- Datum: motor axis, and the motor's mounting face as Z 0, with Z rising into the motor.
- This part closes the underside of a drone motor's rotor. It clamps the lower bearing's inner ring, turns with it at 4,320 rpm, and passes 298 N of thrust into it.
- Inner ring: 15 mm bore, 19.2 mm outside, lower face at Z 2.5. The fixed outer ring, 28 mm, is level with it.
- Shaft end at Z 3, not to be touched: a 4 mm centre bore, and three M3 threads on a 10 mm circle.
- Screws: countersunk M3 × 10, 6 mm heads, 3.5 kN together.
- Fixed parts round it: a 33 mm recess from Z 0 to 2.5, and a 34 mm hole in the arm below Z 0.
- The bearing should be covered against splashes and grit.
- 1,200 a year.

The cap is a small, light clamp that spins inside fixed walls, so I turn it from 7075-T6 bar and anodise it black.

A nose of 19 mm presses on the inner ring alone, at Z 2.5. The disc behind it is 31 mm across, so it covers the 28 mm bearing and still clears the recess by 1 mm. Its upper face stops at Z 1.5, 1 mm below the fixed outer ring.

The arm's hole gives depth below the mounting face. The cap uses 3 mm of it, which makes the metal 5.5 mm thick at the screws. Their heads sink 0.1 mm into 90° countersinks, with 3.4 mm holes. The screws reach 4.1 mm into the shaft.

Clearance holes do not centre well enough for a turning part, so a 3.95 mm pilot enters the shaft's 4 mm bore by 2 mm.

CAD program (CadQuery, mm):

```python
"""End cap."""

import cadquery as cq

CAP_PROUD = 3
EDGE = 0.3  # edge breaks and lead-ins
LOWER_BEARING_Z = 2.5
HUB_NOSE_D = 19
PILOT_D = 4
PILOT_L = 2.5
PILOT_PLAY = 0.05
CAP_D = 31
CAP_SCREWS = 3
CAP_PCD = 10
CAP_T = 4.5
CAP_HOLE = 3.4
SCREW_HEAD_D = 6
SCREW_SINK = 0.1

back, pilot = CAP_T - CAP_PROUD, (PILOT_D - PILOT_PLAY) / 2
cap = (
    cq.Workplane("XY", origin=(0, 0, -CAP_PROUD))
    .circle(CAP_D / 2)
    .extrude(CAP_T)
    .edges("%CIRCLE")
    .chamfer(EDGE)
    .faces(">Z")
    .workplane()
    .circle(HUB_NOSE_D / 2)
    .extrude(LOWER_BEARING_Z - back)
    .faces(">Z")
    .workplane()
    .circle(pilot)
    .extrude(PILOT_L)
    .faces(">Z")
    .edges()
    .chamfer(EDGE)
)
cap = (
    cap.faces("<Z")
    .workplane()
    .polarArray(CAP_PCD / 2, 0, 360, CAP_SCREWS)
    .cskHole(CAP_HOLE, SCREW_HEAD_D + 2 * SCREW_SINK, 90)
)

result = cap
```
